- Job: passes the motion of a hand-cranked worm to a fixed rack, and so lifts a drill press table by 6.3 mm for each turn of the crank.
- Datum: the gear's own axis, which is horizontal.
- Pin: 11.95 mm in diameter; it stands still.
- Rack: upright beside the gear, module 2, 20° flanks, 16 mm wide, teeth slanted by 4.8°. Its pitch line is 18.06 mm from the axis.
- Worm: above the gear and square to it, 30.06 mm from axis to axis. Pitch diameter 24 mm, one left-hand thread, module 2, lead angle 4.8°.
- Room in the iron housing: 17.6 mm wide, 22 mm from the axis on the side away from the rack, 25 mm downward.
- Tooth load: 335 N of table and work while cranking; 1,335 N if someone drills with the table's clamp slack.
- Turned slowly by hand, greased every few months, some chips.
- Quantity: 5,000 a year.

One gear meshes with both worm and rack, so its teeth must suit both. They have module 2 and a left-hand helix of 4.8°, the worm's lead angle. The rack's distance fixes the pitch diameter at 36.1 mm and thus 18 teeth, just above the 17 at which 20° teeth start to be undercut. The number does not alter the lift, since the gear only passes the worm's motion on.

It is 16 mm wide, like the rack, and has 0.8 mm free at each side in the housing. With a form factor of 0.31, the worst load bends a tooth at the rack with 1,335 / (16 × 2 × 0.31) = 135 MPa, which C45 bears without hardening.

The shape is a plain disc with a 12 mm bore, which runs on the pin with 0.05 mm of play. There is no hub, as the housing's walls keep the gear in place. The blank is turned and bored from bar, then hobbed on its bore, so the teeth run true to the pin.

The model, in build123d:

```python
"""Lift gear. Its axis, horizontal in use, is z here; the origin lies in the middle of its width."""

import math
from build123d import *

LIFT_MODULE = 2
LIFT_TEETH = 18
LIFT_GEAR_W = 16
WORM_PD = 24
LIFT_HELIX = -math.asin(LIFT_MODULE / WORM_PD)  # 4.8 degrees, left-handed: the worm locks itself, and a clockwise crank lifts
LIFT_PD = LIFT_MODULE * LIFT_TEETH / math.cos(LIFT_HELIX)
GEAR_PIN_D = 12
GEAR_BACKLASH = 0.1
CUT = Mode.SUBTRACT
Z = Vector(0, 0, 1)


def polar(r, angle):
    return r * math.cos(math.radians(angle)), r * math.sin(math.radians(angle))


def tan(angle):
    return math.tan(math.radians(angle))


def outline(corners, plane=Plane.XY, grow=0):
    """A closed sketch through corners (u, v) or (u, v, radius), grown all round if asked."""
    points, ends = [Vector(c[0], c[1]) for c in corners], []
    for k, corner in enumerate(corners):
        p = points[k]
        a, b = (points[k - 1] - p).normalized(), (points[(k + 1) % len(points)] - p).normalized()
        if len(corner) == 2:
            ends.append((p, None, p))
        else:
            r, half = corner[2], math.acos(a.dot(b)) / 2
            ends.append((p + a * (r / math.tan(half)), p + (a + b).normalized() * (r / math.sin(half) - r), p + b * (r / math.tan(half))))
    with BuildSketch(plane) as sketch:
        with BuildLine():
            for (start, middle, end), following in zip(ends, ends[1:] + ends[:1]):
                if middle is not None:
                    ThreePointArc(start, middle, end)
                if (following[0] - end).length > 1e-5:
                    Line(end, following[0])
        make_face()
        if grow:
            offset(amount=grow, kind=Kind.INTERSECTION)
    return sketch.sketch


def turned(profile, at=(0, 0, 0), way=Z, mode=Mode.ADD):
    """Revolves a profile of (r, z) or (r, z, radius) about an axis."""
    frame = Plane(origin=at, z_dir=way)
    return revolve(outline(profile, Plane(frame.origin, frame.x_dir, -frame.y_dir)), Axis(at, way), mode=mode)


def boss(at, way, d, length, taper=0, mode=Mode.ADD):
    turned([(0, 0), (d / 2, 0), (d / 2 - length * tan(taper), length), (0, length)], at, way, mode)


def bore(at, way, d, depth):
    boss(at, way, d, depth, mode=CUT)


def gear_outline(module, teeth, pitch_d, backlash, plane=Plane.XY, start=0):
    """Involute teeth of 20 degrees, the first at the angle start."""
    r = pitch_d / 2
    base, root, tip = r * math.cos(math.radians(20)), r - 1.25 * module, r + module
    involute = lambda radius: math.tan(math.acos(base / radius)) - math.acos(base / radius)
    half = lambda radius: math.degrees(math.pi / 2 / teeth - backlash / pitch_d + involute(r) - involute(radius))
    radii = [base + (tip - base) * f for f in (0, 0.1, 0.3, 0.6, 1)]
    with BuildSketch(plane) as sketch:
        with BuildLine():
            for k in range(teeth):
                a, step = start + 360 * k / teeth, 360 / teeth
                for side in (-1, 1):
                    Line(polar(root, a + side * half(base)), polar(base, a + side * half(base)))
                    Spline(*[polar(radius, a + side * half(radius)) for radius in radii])
                ThreePointArc(polar(tip, a - half(tip)), polar(tip, a), polar(tip, a + half(tip)))
                ThreePointArc(polar(root, a + half(base)), polar(root, a + step / 2), polar(root, a + step - half(base)))
        make_face()
    return sketch.sketch


twist = math.degrees(LIFT_GEAR_W * math.tan(LIFT_HELIX) / (LIFT_PD / 2))
with BuildPart() as gear:
    teeth = gear_outline(LIFT_MODULE, LIFT_TEETH, LIFT_PD, GEAR_BACKLASH, Plane.XY.offset(-LIFT_GEAR_W / 2), -twist / 2)
    add(Solid.extrude_linear_with_rotation(teeth.face(), (0, 0, -LIFT_GEAR_W / 2), (0, 0, LIFT_GEAR_W), twist))
    bore((0, 0, -LIFT_GEAR_W), Z, GEAR_PIN_D, 2 * LIFT_GEAR_W)

result = gear.part
```
